At the rear of a micrometer spindle, one piece has to join the thimble grip to the spindle and carry the ratchet that limits measuring force. Count from its front face, which meets the spindle's shoulder and, at full closing, a fixed ring 8 to 9.4 mm across. The spindle's tail is 6.03 mm by 5.5 mm; the plastic grip has an 11 mm press bore over the last 5.3 mm before its floor at 7.5 mm, and an 8.8 mm hole through that floor. A ratchet ring with a 4.1 mm bore turns freely at 8.5 to 14 mm. A pawl ring, bored 4.1 mm with flats 3.3 mm apart, sits at 14.5 to 16.7 mm, must not turn, and lifts 0.5 mm against a spring that ends at 20.7 mm on a 0.5 mm washer under an M2 x 4 screw. The ratchet slips at about 7 N mm, but a hard twist of the grip brings 340 N mm; 30,000 a year.

Everything here shares one axis, so a single turned piece in free-cutting steel 11SMnPb30 does the job. The front plug is 11 mm across and 7.5 mm long, and is knurled to hold the grip under the hard twist. Its 6 mm bore is 6.3 mm deep, so the tail cannot bottom before the shoulders meet. Plug and bore are cut in one chucking.

A 6.8 mm collar, 1 mm long, sits in the hole through the grip's floor and sets the ratchet ring at 8.5 mm. Behind it the post is 3.97 mm, a running fit in both rings. Two milled flats, 3.2 mm apart, start at 13.7 mm and run to the end: they stop the pawl ring turning but let it slide, while the ratchet ring keeps an almost fully round bearing.

The end is tapped M2, 4.8 mm deep, for the 3.5 mm that the screw reaches past its washer.

The part in FreeCAD (millimetres):

```python
"""Ratchet post, its front face at z = 0. STEM_END, GRIP_FLOOR, PLUG_X, RATCHET_X and POST_END are counted from the anvil's face."""

import FreeCAD as App
import Part
from FreeCAD import Vector

PLAY = 0.03
STEM_END = 151
TAIL_D = 6
TAIL_L = 5.5
GRIP_FLOOR = 158.5
PLUG_X, PLUG_D, RATCHET_X = STEM_END, 11, 159.5  # with no work between the faces, the plug stops on the fixed ring, which ends at STEM_END
POST_D, POST_END, POST_FLAT, POST_THREAD = 4, 171.7, 1.6, 4.8
RATCHET_L = 5.5
PAWL_D = 6.8

PLUG_L = GRIP_FLOOR - PLUG_X
POST_BORE, FLAT_FROM = TAIL_L + 0.8, RATCHET_X + RATCHET_L - 0.3 - PLUG_X


def drilled(d, depth, thread_d, thread):
    """A blind tapped hole, down from z = 0, ending in the drill's point."""
    point = Part.makeCone(0, d / 2, 0.3 * d, Vector(0, 0, -depth - 0.3 * d))
    drill = Part.makeCylinder(d / 2, depth - thread, Vector(0, 0, -depth))
    tapped = Part.makeCylinder(thread_d / 2, thread, Vector(0, 0, -thread))
    return point.multiFuse([drill, tapped])


plug = Part.makeCylinder(PLUG_D / 2, PLUG_L)
plug = plug.makeChamfer(0.3, [e for e in plug.Edges if e.isClosed()])
pawl_seat = Part.makeCylinder(PAWL_D / 2, RATCHET_X - GRIP_FLOOR, Vector(0, 0, PLUG_L))
rod = Part.makeCylinder((POST_D - PLAY) / 2, POST_END - RATCHET_X, Vector(0, 0, RATCHET_X - PLUG_X))
rod = rod.makeChamfer(0.2, [max(rod.Edges, key=lambda e: e.CenterOfMass.z)])
post = plug.multiFuse([pawl_seat, rod])

post = post.cut(Part.makeCylinder(TAIL_D / 2, POST_BORE))
post = post.cut(Part.makeCone(TAIL_D / 2 + 0.2, TAIL_D / 2, 0.2))

# two flats, so that the pawl slides without binding
for s in (-1, 1):
    flat = Part.makeBox(
        2, POST_D, POST_END - RATCHET_X,
        Vector(s * (POST_FLAT + 1) - 1, -POST_D / 2, FLAT_FROM),
    )
    post = post.cut(flat)

post = post.cut(drilled(1.6, POST_THREAD + 1, 2, POST_THREAD).translated(Vector(0, 0, POST_END - PLUG_X)))

result = post.removeSplitter()
Part.show(result)
```
